- Close the gap where a round arm leaves the body of a crop-spraying drone.
- Arm: 40 mm tube, fixed; it does not slide or turn in use.
- Body wall: 2.5 mm thick, with a 44 mm hole concentric with the tube. The hole is split at the tube's axis, because the body consists of an upper and a lower shell.
- Datum: the wall's outer face at the split. Above and below it the wall leans inward by 1°.
- Inside, the next part on the tube is 37 mm behind the datum.
- Under the tube, a level plate reaches almost to the wall, and a sponge strip round its edge closes the rest. The top of both is 24 mm below the tube's axis.
- Must keep out spray, rain and hose water, and take small errors between tube and shells.
- Sun, pesticide, fertiliser, 0 to 40 °C.
- Fitted before the tube's end is closed; 1,200 a year.

A soft ring can seal on the tube and fill the split hole at once. I press it in EPDM, which stands sun and water-based spray.

The bore is 39 mm on a 40 mm tube, so it grips by 0.5 mm a side. It slides on from the tube's open end as a whole ring, with no slit to leak.

A groove of 44 mm diameter takes the wall. The wall's 1° lean moves its face back by 0.4 mm at the top and bottom of the hole. The groove is therefore 3.1 mm wide for a 2.5 mm wall.

Outside, a 52 mm flange covers the hole's edge by 4 mm and tapers toward the tube. Inside, a 47.5 mm lip is enough to keep the ring in place. As moulded it clears the plate and its sponge strip by 0.25 mm. The tube stretches it by about 0.4 mm a side, so it then presses on them by some 0.2 mm, which the soft lip takes. The two shells trap it as they close, so it needs no fastener.

The part in OpenSCAD (millimetres):

```openscad
// Arm grommet. The tube's axis is z, which points out of the body; z = 0 is the datum.

$fn = 192;

WALL = 2.5;
GROMMET_D = 52;
GROMMET_SEAT = 44;
GROMMET_BORE = 39;
GROMMET_INSIDE = 47.5;

ARC_STEPS = 16;

function xy(p) = [p[0], p[1]];
function unit(v) = v / norm(v);

// The points of an arc of radius r that rounds the corner at p.
function rounded(before, p, after, r) =
    let (
        a = unit(before - p),
        b = unit(after - p),
        half = acos(a * b) / 2,
        centre = p + unit(a + b) * r / sin(half),
        start = p + a * r / tan(half) - centre,
        from = atan2(start[1], start[0]),
        sweep = (180 - 2 * half) * -sign(cross(a, b))
    )
    [for (i = [0 : ARC_STEPS])
        centre + r * [cos(from + sweep * i / ARC_STEPS), sin(from + sweep * i / ARC_STEPS)]];

// A face through points; a third number is that corner's radius.
module outline(points) {
    n = len(points);
    polygon([
        for (i = [0 : n - 1])
            let (p = points[i])
            each len(p) > 2
                ? rounded(xy(points[(i + n - 1) % n]), xy(p), xy(points[(i + 1) % n]), p[2])
                : [p]
    ]);
}

// Revolves an (r, z) outline about z.
module spin(profile) {
    rotate_extrude() outline(profile);
}

bore = GROMMET_BORE / 2;
seat = GROMMET_SEAT / 2;
rim = GROMMET_D / 2;
inside = -WALL - 0.6;

module grommet() {
    spin([
        [bore, inside - 2],
        [GROMMET_INSIDE / 2, inside - 2, 0.8],
        [GROMMET_INSIDE / 2, inside],
        [seat, inside],
        [seat, 0],
        [rim, 0],
        [rim, 3, 1.5],
        [bore + 2, 5, 1],
        [bore, 5]
    ]);
}

grommet();
```
